In an AGV's gearbox this shaft takes torque from a 48-tooth wheel and drives the last one. Measured from its motor end, a 607 bearing (7 mm bore) lies at 0 to 6 mm and a 6000 (10 mm bore) at 41.5 to 49.5. The driven wheel, with a 12 mm bore and a 4 x 4 x 8 mm key, lies at 16.5 to 25.5. The output wheel has 40 teeth of module 1, 20 degrees, profile shift -0.3, runs at 26.5 to 40.5, 28 mm away, and must turn 2.5 times slower. Peak torque is 12 N m at up to 250 rpm, in grease, both ways. 2,000 a year.

A ratio of 2.5 to 40 teeth asks for 16, and 8 + 20 mm gives the 28 mm centre distance. A shift of +0.3 thickens the small pinion's roots and balances the wheel's.

The pinion's root is only 14.1 mm across. Bored out for a 10 mm shaft and a keyway, it would keep well under 1 mm of wall, so pinion and shaft are one piece. Its teeth carry 12 / 0.008 = 1,500 N, which calls for case-hardened 16MnCr5.

The pinion is 15 mm long and covers the 14 mm wheel. Its end face is also the shoulder for the 48-tooth wheel, which is pressed on to a 12.03 mm seat over its key. Next to the pinion on the other side a 12.5 mm collar, 1 mm long, stops the larger bearing. Both neighbouring diameters lie below the tooth roots, so the hob runs out freely. The shaft is turned, keyseated, hobbed and hardened, then ground at journals and gear seat.

CAD program (CadQuery, mm):

```python
"""Second countershaft."""

import math
import cadquery as cq

LEAD, BREAK = 0.5, 0.3  # lead-in chamfer of bores and shaft ends; broken edges
GEAR_PRESS = 0.03


class Bearing:
    """A sealed deep-groove ball bearing (2RS) on a k5 journal."""

    def __init__(self, bore, outside, width):
        self.bore, self.outside, self.width = bore, outside, width
        self.journal = bore + 0.004


B607 = Bearing(7, 19, 6)
B6000 = Bearing(10, 26, 8)
BLOCK_T = 48
CASE_L = 48.5
GASKET_T = 0.5
COVER_T = 7
COVER_BOSS = 3


class Gear:
    """An involute gear of 20 degrees; the module is the normal one."""
    backlash = 0.04

    def __init__(self, teeth, module, shift, helix, width):
        self.teeth, self.module, self.shift, self.helix, self.width = teeth, module, shift, helix, width
        self.pitch_r = teeth * module / math.cos(math.radians(helix)) / 2
        self.tip_r = self.pitch_r + module * (1 + shift)
        self.root_r = self.pitch_r - module * (1.25 - shift)


PINION_1 = Gear(12, 0.6, 0, 31, 8.5)
WHEEL_2 = Gear(48, 0.8, -0.3, 0, 9)
PINION_3 = Gear(16, 1, 0.3, 0, 15)
SEAT_2 = 12
GEAR_GAP = 1
PINION_GAP = 2  # from the end of the motor's pinion to the second gear


class Key:
    """A feather key, DIN 6885 A."""

    def __init__(self, size, length, in_shaft, in_hub):
        self.size, self.length, self.in_shaft, self.in_hub = size, length, in_shaft, in_hub


KEY_2 = Key(4, 8, 2.5, 1.8)


def polar(r, angle):
    return r * math.cos(math.radians(angle)), r * math.sin(math.radians(angle))


CASE_X = -BLOCK_T / 2 - CASE_L
COVER_X = CASE_X - GASKET_T - COVER_T
GEARS_X = COVER_X + COVER_T + COVER_BOSS
JOURNAL_X = GEARS_X - B607.width
WHEEL_2_X = GEARS_X + PINION_1.width + PINION_GAP
SECOND_SHAFT = [(B607.journal, B607.width), (10, WHEEL_2_X - GEARS_X), (SEAT_2 + GEAR_PRESS, WHEEL_2.width),
                (PINION_3, PINION_3.width), (12.5, GEAR_GAP), (B6000.journal, B6000.width)]
KEY_2_X = WHEEL_2_X + WHEEL_2.width / 2


def teeth(gear):
    """The toothed body of a spur gear from z = 0 up; there a tooth points along x."""
    pressure = math.radians(20)
    base = gear.pitch_r * math.cos(pressure)
    thick = math.pi * gear.pitch_r / gear.teeth + 2 * gear.shift * gear.module * math.tan(pressure) - gear.backlash
    involute = lambda a: math.tan(a) - a
    half = lambda r: math.degrees(thick / 2 / gear.pitch_r + involute(pressure) - involute(math.acos(min(base / r, 1))))
    start, step = max(base, gear.root_r), 360 / gear.teeth
    radii = [start + (gear.tip_r - start) * f for f in (0, 0.15, 0.4, 0.7, 1)]
    foot = half(start) + math.degrees(0.2 * (start - gear.root_r) / gear.root_r)
    section = cq.Workplane("XY").moveTo(*polar(gear.root_r, -foot))
    for k in range(gear.teeth):
        rising, falling = [[polar(r, k * step + side * half(r)) for r in radii] for side in (-1, 1)]
        falling.reverse()
        if start > gear.root_r:
            section = section.lineTo(*rising[0])
        section = (
            section.spline(rising[1:], includeCurrent=True)
            .threePointArc(polar(gear.tip_r, k * step), falling[0])
            .spline(falling[1:], includeCurrent=True)
        )
        if start > gear.root_r:
            section = section.lineTo(*polar(gear.root_r, k * step + foot))
        section = section.threePointArc(polar(gear.root_r, (k + 0.5) * step),
                                        polar(gear.root_r, (k + 1) * step - foot))
    return section.close().extrude(gear.width)


def shaft_outline(steps, pinion_r):
    """The (radius, z) corners of a stepped shaft, with a lead-in at each end and step; pinion_r gives a pinion's radius."""
    radii = [0, *(pinion_r(d) if isinstance(d, Gear) else d / 2 for d, _ in steps), 0]
    points, z = [], 0
    for before, r, after, (d, length) in zip(radii, radii[1:], radii[2:], steps):
        lead = 0 if isinstance(d, Gear) else LEAD if 0 in (before, after) else BREAK
        points += [(r - lead, z), (r, z + lead)] if lead and before < r - lead else [(r, z)]
        z += length
        points += [(r, z - lead), (r - lead, z)] if lead and after < r - lead else [(r, z)]
    return points


total = sum(length for _, length in SECOND_SHAFT)
shaft = (
    cq.Workplane("XZ")
    .polyline([(0, 0), *shaft_outline(SECOND_SHAFT, lambda g: g.root_r - 0.2), (0, total)])
    .close()
    .revolve(360, (0, 0, 0), (0, 1, 0))
)
pinion = teeth(PINION_3).translate((0, 0, WHEEL_2_X + WHEEL_2.width - JOURNAL_X))
keyway = (
    cq.Workplane("YZ", origin=(SEAT_2 / 2 - KEY_2.in_shaft, 0, KEY_2_X - JOURNAL_X))
    .slot2D(KEY_2.length, KEY_2.size, 90)
    .extrude(KEY_2.size)
)

result = shaft.union(pinion).cut(keyway)
```
